The operator pushes and turns a hanging crane mast by a console behind it. Two of these pieces hold the console out from the mast.

- Front neighbour: a flat steel bar, 60 high and 8 thick, across the mast's back.
- Rear neighbour: the console's back wall, 4 thick, 224 behind the bar's rear face. It reaches from 20 below to 80 above the bar's middle line.
- The pieces stand on that line, 150 either side of the mast's middle. Both ends are welded.
- The console wall has a 6 mm vent hole on each piece's axis.
- Push or pull of 250 N in any direction, at grips 350 either side of the middle and 249 behind the bar.
- 50 a year, painted with the handle.

A push down on one grip bends the nearer arm most: it takes 250 N x 500/300 = 417 N, and at 249 mm that is 104 N m. A square tube of 30 x 30 x 3 has 2.3 cm³, so the stress is 45 MPa.

A flat bar would be limp in one direction; the square tube is equally stiff both ways and resists twisting. The 3 mm wall welds easily to the 8 mm bar and the 4 mm console. At 30 high it stays on the bar and on the console's wall with room for a weld all round.

It is plain S235 tube sawn square to 224, with no holes of its own, because the console's hole vents it during welding.

The part in CadQuery (millimetres):

```python
"""Handle arm."""

import cadquery as cq

MAST_X = 430
CHANNEL_D = 130
MAST_BACK = MAST_X + CHANNEL_D
GUARD_T = 3
HANDLE_TUBE = 30
HANDLE_T = 3
HANDLE_BAR = (60, 8)
HANDLE_X = MAST_BACK + GUARD_T
CONSOLE_X = 795
HANDLE_REACH = CONSOLE_X - HANDLE_X - HANDLE_BAR[1]


def box_tube(w, h, wall, length):
    """EN 10219 hollow section along z, about its middle."""
    bore = (
        cq.Workplane("XY")
        .box(w - 2 * wall, h - 2 * wall, length)
        .edges("|Z")
        .fillet(wall)
    )
    return cq.Workplane("XY").box(w, h, length).edges("|Z").fillet(2 * wall).cut(bore)


result = box_tube(HANDLE_TUBE, HANDLE_TUBE, HANDLE_T, HANDLE_REACH)
```
